A wire cage round the fan belt of a diesel generator set is open at the front, and this cover closes the part that the fan's own guard leaves free, so that a 12 mm test finger reaches neither belt nor pulleys. Seen from the front, with the crankshaft's axis as origin (right, up), the cage's outer edge is drawn tight round circles of radius 72 mm at (0, 0), 50 mm at (165, 130), 67 mm at (−22, 206) and 47 mm at (−42, 0), and three pillars tapped M6 end flush with its front at (205, 91), (217, 149) and (−80, −37). The fan's guard covers everything within 181 mm of (−24, 206); one of its 5 mm spokes lies on the cage's front plane, points 60° below horizontal to the right and ends 190 mm from that centre. It is dusty and the engine shakes; 400 a year.

This is a flat closing plate with no load but its own shaking, so I cut it by laser from 1.5 mm DC01 sheet and paint it. It needs no bends.

The outline follows the cage's outer edge, and there the plate rests on the front wire. Toward the fan it ends in an arc of 181 mm radius, where the fan's guard takes over.

One spoke lies in the plate's own plane. A notch 8 mm wide, open to the arc, gives it 1.5 mm on each side and runs to 193 mm from the fan's axis, 3 mm past the spoke. Without it the plate could not lie flat on the cage.

The pillars stand outside the cage's wire, so the outline grows an ear of 18 mm diameter round each. The 6.6 mm holes leave 5.7 mm of sheet round the M6 screws.

CAD program (build123d, mm):

```python
"""Belt guard front. Shuts the cage where the fan guard does not cover it; one spoke passes through a slot."""

import math
from build123d import *

CUT = Mode.SUBTRACT
FORE = (1, 0, 0)
FAR = (0, 1, 0)
UP = (0, 0, 1)
WAY = {"x": FORE, "y": FAR, "z": UP}
CLEAR = {3: 3.4, 4: 4.5, 5: 5.5, 6: 6.6, 8: 9, 10: 11, 12: 13.5}
CHARGER = (165, 130)
FAN = (-24, 206)
FOOT_HALF = 97
GUARD_R = 183
WIRE_D = 4
SPOKE_D = 5
SPOKES = 6
WELD_SET_DOWN = 0.2
GUARD_RINGS = [173 - 11 * i for i in range(11)]
SPOKE_LIFT = (WIRE_D + SPOKE_D) / 2 - WELD_SET_DOWN
STRAP_T = 3
CAGE_Y = STRAP_T + SPOKE_D / 2 + SPOKE_LIFT - FOOT_HALF
CAGE = [((0, 0), 70), (CHARGER, 48), ((CAGE_Y + 65, FAN[1]), 65), ((CAGE_Y + 45, 0), 45)]
CAGE_NUT_D = 12
CAGE_FRONT_T = 1.5


def polar(r, angle):
    return r * math.cos(math.radians(angle)), r * math.sin(math.radians(angle))


def circles(d, places=((0, 0),), bore=0):
    with BuildSketch() as s:
        with Locations(*places):
            Circle(d / 2)
            if bore:
                Circle(bore / 2, mode=CUT)
    return s.sketch


def slots(length, width, places=((0, 0),)):
    with BuildSketch() as s:
        with Locations(*places):
            SlotOverall(length, width)
    return s.sketch


def around(sketch, count, start=0):
    with BuildSketch() as s:
        with PolarLocations(0, count, start):
            add(sketch)
    return s.sketch


def strands(wheels, grow=0):
    """The straight runs (start, end) of a belt round wheels [(centre, radius)], listed anticlockwise; one of negative radius presses on its back."""
    rims = [(Vector(*c), r + grow) for c, r in wheels]
    pairs = list(zip(rims, rims[1:] + rims[:1]))
    outs = [(b - a).normalized().rotate(Axis.Z, -math.degrees(math.acos((ra - rb) / (b - a).length))) for (a, ra), (b, rb) in pairs]
    return [(a + n * ra, b + n * rb) for ((a, ra), (b, rb)), n in zip(pairs, outs)]


def wrap(wheels, grow=0):
    """The outline drawn tight round such wheels."""
    straights = strands(wheels, grow)
    with BuildSketch() as s:
        with BuildLine():
            for (start, end), (following, _) in zip(straights, straights[1:] + straights[:1]):
                Line(start, end)
                TangentArc(end, following, tangent=end - start)
        make_face()
    return s.sketch


def pad(sketch, axis, span, mode=Mode.ADD, draft=0):
    start = {"x": Plane.YZ.offset(span[0]), "y": Plane.XZ.offset(-span[0]), "z": Plane.XY.offset(span[0])}[axis]
    extrude(start * sketch, amount=span[1] - span[0], dir=WAY[axis], taper=draft, mode=mode)


def drill(d, axis, span, places=((0, 0),)):
    pad(circles(d, places), axis, span, CUT)


CAGE_NUTS = [tuple(Vector(centre) + polar(r + (WIRE_D + CAGE_NUT_D) / 2 - WELD_SET_DOWN, angle))[:2] for (centre, r), angles in zip(CAGE, ((), (-44, 20), (), (225,))) for angle in angles]

with BuildPart() as p:
    pad(wrap(CAGE, WIRE_D / 2) + circles(18, CAGE_NUTS) - circles(2 * GUARD_R - WIRE_D, [FAN]), "x", (0, CAGE_FRONT_T))
    pad(Pos(*FAN) * around(slots(40, SPOKE_D + 3, [(GUARD_RINGS[0], 0)]), SPOKES), "x", (0, CAGE_FRONT_T), CUT)
    drill(CLEAR[6], "x", (0, CAGE_FRONT_T), CAGE_NUTS)

result = p.part
```
